We need the large bevel gear of a yarn winder's crank drive. Measure from the point where the level crank axis crosses the upright post.

It drives an 11-tooth acetal pinion, module 1, 20° pressure angle, profile shift +0.3, on the upright axis, with teeth from 18.5 to 25.5 mm above the crossing. The pinion should turn four to five times per crank turn, either way.

The crank's steel shaft is 5 mm across and ends 8 mm from the crossing, with an 11 mm knurl whose crests stand 0.2 mm high. A split plastic bearing, 10.3 mm bore, runs from 10.75 to 20 mm in its upper half and from 13.1 to 20 mm in its lower. The upper half's near face is one end stop; a pad 5.7 mm from the crossing is the other. The housing's floor lies 26 mm below the axis.

Torque reaches 1.44 N m when the yarn snags. Grease is allowed. Volume: 100,000 a year.

Forty-eight teeth give a ratio of 4.36. The wheel is then 24.9 mm in radius and clears the floor by 1.1 mm.

I mould it in PA6, which runs well against an acetal pinion. The teeth face the crossing and draw along the axis. They stand on a 2.5 mm web, with a face 6.1 mm wide; at full torque they carry about 1,440 / 21.7 = 66 N.

The hub doubles as the journal: 10 mm across, in a 10.3 mm bore, so no separate bush is needed. Its nose at 5.8 mm and its shoulder at 10.5 mm meet the two end stops, and leave 0.35 mm of end play in all.

The bore is blind, so the shaft is simply pressed to the bottom and the gear's position is fixed by the moulding. It grips at 4.92 mm over the first 6 mm and then widens toward the mouth.

The part in FreeCAD (millimetres):

```python
"""Drive gear. The origin is the crossing and the crank's axis is z; the gear lies below, with its teeth up. Its hub is its journal, and runs between the pad and the bearing's near face. The bore is blind."""

from math import acos, atan, atan2, cos, pi, radians, sin, tan
import FreeCAD as App
import Part
from FreeCAD import Vector

GRIP = 0.08  # press fits, on the diameter under the knurl, whose crests stand 0.2 higher
LAND_L = 6
PRESSURE, SHIFT, BACKLASH = radians(20), 0.3, 0.25
DRIVE_MODULE, DRIVE_TEETH, PINION_TEETH = 1, 48, 11
DRIVE_RING, DRIVE_WEB = (18.7, 24.8), (7, 9.5)  # radii; faces, from the post's axis
DRIVE_NOSE, DRIVE_SHOULDER, DRIVE_END = 5.8, 10.5, 21  # the hub's two thrust faces and its end, from the post's axis
SHAFT_D = 5
SHAFT_Y = -8
JOURNAL_D = 10


def polar(radius, angle):
    return radius * cos(angle), radius * sin(angle)


def bevel(module, teeth, mate, shaft_angle):
    """Slope of the tip cone, and the tooth gaps, of a bevel gear that hangs below its apex. A gap lies on +x."""
    cone = atan2(sin(radians(shaft_angle)), mate / teeth + cos(radians(shaft_angle)))
    shift, backlash = (SHIFT, 0) if teeth < mate else (-SHIFT, BACKLASH * module)
    distance, pitch = module * teeth / 2 / sin(cone), module * teeth / 2 / cos(cone)
    base, root, tip = pitch * cos(PRESSURE), pitch - module * (1.25 - shift), pitch + module * (1.05 + shift)
    gap = module * (pi / 2 - 2 * shift * tan(PRESSURE)) + backlash
    outward, upward = Vector(sin(cone), 0, -cos(cone)), Vector(cos(cone), 0, sin(cone))

    def place(x, y, size):
        return (outward * distance + upward * x + Vector(0, y, 0)) * size

    def flank(radius, size, side):
        roll = acos(min(base / radius, 1))
        x, y = polar(radius, gap / 2 / pitch + tan(roll) - roll - tan(PRESSURE) + PRESSURE)
        return place(x - pitch, y * side, size)

    start = max(base, root)
    middle = (2 * start + tip) / 3
    profiles = []
    for size in (0.7, 1.1):
        right = [flank(radius, size, 1) for radius in (start, middle, tip)]
        left = [flank(radius, size, -1) for radius in (tip, middle, start)]
        top = [right[-1], place(tip - pitch + module / 2, 0, size), left[0]]
        bottom = [left[-1], right[0]]
        if root < base:
            bottom[1:1] = [flank(root, size, -1), flank(root, size, 1)]
        edges = [Part.Arc(*right).toShape()]
        edges += Part.makePolygon(top).Edges
        edges += [Part.Arc(*left).toShape()]
        edges += Part.makePolygon(bottom).Edges
        profiles.append(Part.Wire(edges))
    cutter = Part.makeLoft(profiles, True, True)
    gaps = [cutter.rotated(Vector(0, 0, 0), Vector(0, 0, 1), k * 360 / teeth) for k in range(teeth)]
    return tan(cone + atan(module * (1 + shift) / distance)), gaps


slope, gaps = bevel(DRIVE_MODULE, DRIVE_TEETH, PINION_TEETH, 90)
(inner, outer), (front, back), hub, bore = DRIVE_RING, DRIVE_WEB, JOURNAL_D / 2, (SHAFT_D - GRIP) / 2
outline = [
    (0, SHAFT_Y), (bore, SHAFT_Y), (bore, SHAFT_Y - LAND_L), (bore + 0.15, -DRIVE_END), (hub - 0.1, -DRIVE_END), (hub, -DRIVE_SHOULDER),
    (hub + 2, -DRIVE_SHOULDER), (hub + 3, -back), (outer + 0.1, -back), (outer, -outer / slope), (inner, -inner / slope),
    (inner - 0.1, -front), (hub, -front), (hub - 1, -DRIVE_NOSE), (0, -DRIVE_NOSE),
]
profile = Part.Face(Part.makePolygon([Vector(x, 0, z) for x, z in outline + outline[:1]]))
gear = profile.revolve(Vector(0, 0, 0), Vector(0, 0, 1), 360).cut(gaps)

result = gear
Part.show(result)
```
